- Closes the top of a camera gimbal's pan housing, carries the slip ring, and centres the housing in its mounting plate.
- Housing: 38 mm bore, open at its top face. An encoder lies 5.5 mm below that face.
- Mounting plate: 2 mm thick, lies on the housing's top face, with a 34.2 mm hole round the pan axis. Four screws outside the cap carry the gimbal's weight.
- Slip ring: a 25 mm flange that sits level with the plate's top, with two M2 screws on a 19 mm circle. Its 8 mm rotor passes down along the axis and turns endlessly.
- Load: only the slip ring's 12 g and its slight drag.
- 60 a year.

Everything this piece does is about one axis, so it is turned from 6061 bar. The load is too small to matter.

The lower step is 37.96 mm across and 3 mm thick. It slides into the housing's bore and is bonded there, flush with the top face, and stays 2.5 mm above the encoder. The upper step is 34 mm across and 2 mm high. It fills the plate's hole with 0.2 mm of play, so the gimbal finds its place before any screw goes in, and it brings the slip ring's seat level with the plate. A small chamfer on each step leads it in.

The 11 mm hole in the middle leaves 1.5 mm round the turning rotor. Two M2 threads run through the full 5 mm, so the slip ring is fixed to the gimbal and not to the aircraft. The gimbal can then be taken down complete, once its three plugs are pulled.

The part in OpenSCAD (millimetres):

```openscad
// Pan cap. Centres the slip ring on the pan axis and the housing in the gimbal plate, so that the whole gimbal comes off by four screws and three plugs.

$fn = 96;

TRAY_T = 2;
CAP_T = 3;
PILOT_D = 34;
STATOR_D = 38;
SLIP_RING_PCD = 19;
BORE_D = 11;
eps = 0.01;

// (radius, z) corners of the turned piece
PAN_CAP = [
    [BORE_D / 2, -CAP_T],
    [STATOR_D / 2 - 0.32, -CAP_T],
    [STATOR_D / 2 - 0.02, 0.3 - CAP_T],
    [STATOR_D / 2 - 0.02, 0],
    [PILOT_D / 2, 0],
    [PILOT_D / 2, TRAY_T - 0.5],
    [PILOT_D / 2 - 0.5, TRAY_T],
    [BORE_D / 2, TRAY_T]
];

module ring_of(diameter, count = 4, start = 45) {
    for (k = [0 : count - 1])
        rotate([0, 0, start + 360 * k / count])
            translate([diameter / 2, 0, 0])
                children();
}

difference() {
    rotate_extrude()
        polygon(PAN_CAP);

    ring_of(SLIP_RING_PCD, 2)
        translate([0, 0, -CAP_T - eps])
            cylinder(d = 2, h = CAP_T + TRAY_T + 2 * eps);  // M2
}
```
